A robot's arm rides up a hollow column on a carriage. This part ties the carriage to the lifting belt, which runs to one side, behind the column's front lip. Depths are from the carriage's rear face into the column, sideways sizes from the rail's middle.

- Carriage: flat rear face, out to 25 mm sideways. Two M3 screws come through it at 20.3 mm, 12 mm apart in height.
- Belt clamp: bears at a depth of 19.15 mm, from 17.5 to 35.5 mm sideways, 30 mm high, with threads for the same screws. The 9 mm belt lies under it, centred at 28.5 mm.
- Room: the rail block reaches 17 mm sideways. The column's mouth ends at 26 mm. From 30 mm outward a screw boss reaches 11 mm deep, and a wall stands at 37 mm.
- Load: 54 N vertically (arm and plate 29 N, a hand 25 N).
- 200 a year.

The belt can't be reached in a straight line from the carriage, because the column's lip is in front of it. The anchor is therefore an L: one leg goes in through the mouth, and a flange turns sideways behind the lip.

The leg is 7.5 mm wide. That leaves 0.5 mm to the rail block and 1 mm to the mouth's edge. The flange is 7 mm thick and passes the screw boss by 1.15 mm. Its flat rear face, 18 × 30 mm, backs the belt and seats the clamp.

Both screws run through 3.4 mm holes into the clamp, so one pair holds carriage, anchor and belt together and the anchor needs no threads.

Strength isn't critical: 54 N × 19.15 mm on a section 7.5 mm wide and 30 mm high gives about 1 MPa.

It is milled from 6061 and anodised. The L is one plain outline, and its inside corner has a 4.5 mm radius for the cutter.

CAD program (build123d, mm):

```python
"""Belt anchor. The carriage's rear face is at x = -78.5, and depth into the column runs toward -x; y = 0 is the rail's middle, and z = 0 is midway between the screws."""

import math
from build123d import *

PASSAGE = 77
SHEET = 1.5
COLUMN_X = (-156, -PASSAGE - SHEET)
HTD_20 = dict(r=20 * 3 / math.tau, w=9, land=0.4, back=0.8, face=10.3, flange=23, rim=1.2, bore=6, hub=(14, 5.5))
PULLEY_X = -108
CLAMP_Y = (17.5, 35.5)
CLAMP_SCREW_Y = 20.3
CLAMP_L = 30
CLAMP_SCREWS = 12
BELT_FRONT, BELT_REAR = (PULLEY_X + way * (HTD_20["r"] + HTD_20["back"]) for way in (1, -1))
CARRIAGE_W = 50
CUT = Mode.SUBTRACT
DOWN = (Align.CENTER, Align.CENTER, Align.MAX)
WAYS = {"+X": (0, 90, 0), "-X": (0, -90, 0), "+Y": (-90, 0, 0), "-Y": (90, 0, 0), "+Z": (0, 0, 0), "-Z": (180, 0, 0)}


def facing(way, level, points):
    """Places on a face that looks that way; points give the other two coordinates."""
    k = "XYZ".index(way[1])
    return [Location((*p[:k], level, *p[k:]), WAYS[way]) for p in points]


def about(middle, size):
    return middle - size / 2, middle + size / 2


def span(xs, ys, r=0, mode=Mode.ADD):
    """A rectangle between limits, in the open sketch."""
    with Locations((sum(xs) / 2, sum(ys) / 2)):
        size = abs(xs[1] - xs[0]), abs(ys[1] - ys[0])
        RectangleRounded(*size, r, mode=mode) if r else Rectangle(*size, mode=mode)


def holes(places, d, depth, bore=None, sink=0):
    """Holes into the face at places; bore: a counterbore's diameter and depth; sink: a countersink's diameter."""
    with Locations(*places):
        Cylinder(d / 2, depth, align=DOWN, mode=CUT)
        if bore:
            Cylinder(bore[0] / 2, bore[1], align=DOWN, mode=CUT)
        if sink:
            Cone(0, sink / 2, sink / 2, align=DOWN, mode=CUT)


def near(shape, *points):
    return [min(shape.vertices(), key=lambda v: math.dist((v.X, v.Y), p)) for p in points]


CLAMP_HOLES = [(CLAMP_SCREW_Y, z) for z in about(0, CLAMP_SCREWS)]

with BuildPart() as anchor:
    with BuildSketch(Plane.XY.offset(-CLAMP_L / 2)) as section:
        span((BELT_FRONT, COLUMN_X[1]), (CLAMP_Y[0], CARRIAGE_W / 2))
        span((BELT_FRONT, BELT_FRONT + 7), CLAMP_Y)
        fillet(near(section, (BELT_FRONT + 7, CARRIAGE_W / 2)), 4.5)
    extrude(amount=CLAMP_L)
    holes(facing("+X", COLUMN_X[1], CLAMP_HOLES), 3.4, 25)

result = anchor.part
```
